- Takes the drive from a servo's first wheel to its second. The two turn together on a fixed pin, Ø1.49 mm, at about 5,700 rpm.
- Datum: the face of the brass bush below, z 0; mm. The next gear on the pin starts at z 2.85.
- First wheel: aluminium, 0.9 thick, bore 3.47, underside at z 0.1. Joined for good.
- Second wheel, 9.0 away: steel, 49 teeth, module 0.3, 20°, shifted inward by 0.35 modules, z 1.4 to 2.7. Ratio 49 to 11.
- 0.06 N m at stall; stripped teeth are a main reason for returns.
- Pressing a wheel on can close the bore by up to 0.01, and the shop can't finish so small a bore after hardening.

At stall the teeth carry 0.06 / 0.00165 = 36 N on about 1.1 of full width, or some 360 MPa in bending. That rules out brass, so the pinion is 16MnCr5, case-hardened for wear.

It is hobbed along its whole length, and the lower 0.95 is turned down to 3.50 as a spigot. The tooth stumps left there press into the wheel's 3.47 bore and grip the aluminium. The wheel seats against the full teeth above, which are 4.02 across and 1.8 long.

The bore has to be right before hardening. It is broached to 1.51, so that the pin still turns freely where the wheel squeezes it. Between bore and tooth roots 0.6 of steel remains.

The whole piece is 2.75 long, which leaves 0.05 to the bush and to the next gear.

The part in FreeCAD (millimetres):

```python
"""First pinion, spigot down. z = 0 is its lower end, 0.05 above the face of the bush."""

import FreeCAD as App
import Part
from FreeCAD import Vector
from math import acos, cos, pi, radians, sin, tan

BREAK = 0.15
FINE_BREAK = 0.1
CLOSE_PLAY = 0.05
PRESSURE_ANGLE, BACKLASH = 20, 0.02  # the backlash is taken off the tooth thickness of each hobbed gear
STUB = 0.85  # the pinions' tips keep a land of half a module, and each mesh a contact ratio over 1.3
PINION_1 = (0.3, 11, 0.35, STUB)  # module, count, shift, addendum


def tip_d(teeth):
    module, count, shift, addendum = teeth
    return module * (count + 2 * (addendum + shift))


PIN_BORE = 1.5
BUSH_L = 2.3
DECK_BUSH_Z = 20.9
SPIGOT_PRESS, BORE_CLOSURE = 0.03, 0.01
PINION_BORE = PIN_BORE + BORE_CLOSURE  # the pressed wheel closes the bore under its spigot, and the pin still runs free there
PINION_1_Z, PINION_1_L = DECK_BUSH_Z + BUSH_L + CLOSE_PLAY, 2.75
WHEEL_1_Z, WHEEL_1_T, WHEEL_1_BORE = 23.3, 0.9, 3.5 - SPIGOT_PRESS


def polar(radius, angle):
    return Vector(radius * cos(angle), radius * sin(angle), 0)


def half_section(points):
    """The face that is revolved about z, from (radius, height) corners."""
    corners = [Vector(radius, 0, height) for radius, height in points]
    return Part.Face(Part.makePolygon(corners + corners[:1]))


def tooth_gaps(teeth, backlash=BACKLASH):
    """What the hob takes from a blank: involute flanks and round roots, with a tooth on +x."""
    module, count, shift, _ = teeth
    alpha, pitch_r = radians(PRESSURE_ANGLE), module * count / 2
    base_r, root_r = pitch_r * cos(alpha), pitch_r + module * (shift - 1.25)
    thickness = module * (pi / 2 + 2 * shift * tan(alpha)) - backlash

    def half_gap(radius):
        roll = acos(min(base_r / radius, 1))
        return pi / count - thickness / (2 * pitch_r) - (tan(alpha) - alpha) + (tan(roll) - roll)

    radii = [root_r + module * rise for rise in (0.25, 0.7, 1.2, 1.8, 2.3)]
    left, right = ([polar(r, side * half_gap(r)) for r in radii] for side in (1, -1))
    left_flank, right_flank = Part.BSplineCurve(), Part.BSplineCurve()
    left_flank.interpolate(left)
    right_flank.interpolate(right)
    outside = Vector(radii[-1] + module, 0, 0)
    gap = Part.Face(Part.Wire([
        Part.Arc(left[0], Vector(root_r, 0, 0), right[0]).toShape(),
        right_flank.toShape(),
        Part.LineSegment(right[-1], outside).toShape(),
        Part.LineSegment(outside, left[-1]).toShape(),
        left_flank.toShape(),
    ]))
    return [gap.rotated(Vector(0, 0, 0), Vector(0, 0, 1), (i + 0.5) * 360 / count) for i in range(count)]


def pinion_profile(teeth, length, spigot, spigot_l):
    """A pinion's blank, spigot down."""
    inner, seat, tip = PINION_BORE / 2, (spigot + SPIGOT_PRESS) / 2, tip_d(teeth) / 2
    return [(inner + FINE_BREAK, 0), (seat - BREAK, 0), (seat, BREAK), (seat, spigot_l), (tip, spigot_l), (tip, length - BREAK),
            (tip - BREAK, length), (inner + FINE_BREAK, length), (inner, length - FINE_BREAK), (inner, FINE_BREAK)]


profile = pinion_profile(PINION_1, PINION_1_L, WHEEL_1_BORE, WHEEL_1_Z + WHEEL_1_T - PINION_1_Z)
teeth = PINION_1

blank = half_section(profile).revolve(Vector(0, 0, 0), Vector(0, 0, 1), 360)
blank.rotate(Vector(0, 0, 0), Vector(0, 0, 1), 180 / teeth[1])  # the seam lies in a gap, so that no tooth is split
result = blank.cut([gap.extrude(Vector(0, 0, PINION_1_L)) for gap in tooth_gaps(teeth)])
Part.show(result)
```
